To count a coil winder's turns to a tenth, forwards and backwards, something on its 14 mm spindle must interrupt two light beams at up to 5,000 rpm. The beams run parallel to the axis at 12.5 mm radius, 45° apart, in two forked barriers below the spindle; from the beams' middle plane each fork has a slot 5 mm wide and arms reaching 6.5 mm to either side, with arm tops 9 mm and slot floors 16.5 mm below the axis. The spindle has a flat 0.5 mm deep and 10 mm long, centred 13 mm from that plane toward the pulley, and the part slides on from the pulley end; 2,000 a year.

**Counting.** Ten 4 mm holes on a 25 mm circle lie 36° apart. The beams' 45° is then 1.25 pitches, so the two signals are a quarter period apart and show the direction. Two edges a hole and two beams give 10 × 2 × 2 = 40 edges a turn, against the ten asked for. The holes and the metal between them are almost equally wide, 4 and 3.85 mm along the circle, which spaces the edges evenly.

**Shape.** The disc is 31 mm across and 1.5 mm thick, leaving 1.75 mm to each side of the slot and about 1 mm below. A 16.5 mm neck passes over the barriers' arms. The hub starts 8 mm from the disc's middle, beyond the arms, and can therefore be 23 mm across. That gives its M4 set screw 4.5 mm of thread over the spindle's flat.

**Making.** Disc and hub are turned in one piece from free-cutting steel and the bore is reamed, so the disc runs true. The holes are drilled on the mill. The wheel is tumbled and blackened.

The model, in build123d:

```python
"""Counting wheel."""

from build123d import *

BODY_D = 14
WHEEL_D = 31
WHEEL_T = 1.5
WHEEL_HOLES = 10
WHEEL_HOLE = 4
WHEEL_PCD = 25
WHEEL_NECK, WHEEL_HUB, WHEEL_HUB_FROM, WHEEL_L = 16.5, 23, 8, 18
WHEEL_SCREW = (WHEEL_HUB_FROM + WHEEL_L) / 2
UP = (Align.CENTER, Align.CENTER, Align.MIN)


def outline(points, plane=Plane.XZ):
    """A polygon; a third number rounds that corner. On the XZ plane it is the half section (radius, z) of a turned piece."""
    clockwise = sum((b[0] - a[0]) * (b[1] + a[1]) for a, b in zip(points, points[1:] + points[:1])) > 0
    with BuildSketch(plane) as section:
        Polygon(*[point[:2] for point in (points[::-1] if clockwise else points)], align=None)
        for point in points:
            if len(point) == 3:
                fillet(section.vertices().sort_by_distance((*point[:2], 0))[0], point[2])
    return section.sketch


bore, neck, hub, face = BODY_D / 2, WHEEL_NECK / 2, WHEEL_HUB / 2, WHEEL_T / 2
with BuildPart() as wheel:
    revolve(outline([(bore, 0.3 - face), (bore + 0.3, -face), (WHEEL_D / 2, -face), (WHEEL_D / 2, face), (neck, face), (neck, WHEEL_HUB_FROM),
                     (hub, WHEEL_HUB_FROM), (hub, WHEEL_L - 0.5), (hub - 0.5, WHEEL_L), (bore + 0.3, WHEEL_L), (bore, WHEEL_L - 0.3)]), Axis.Z)
    with PolarLocations(WHEEL_PCD / 2, WHEEL_HOLES):
        Cylinder(WHEEL_HOLE / 2, WHEEL_T, mode=Mode.SUBTRACT)
    with Locations(Location((0, 0, WHEEL_SCREW), (0, 90, 0))):
        Cylinder(4 / 2, WHEEL_HUB, align=UP, mode=Mode.SUBTRACT)  # M4

result = wheel.part
```
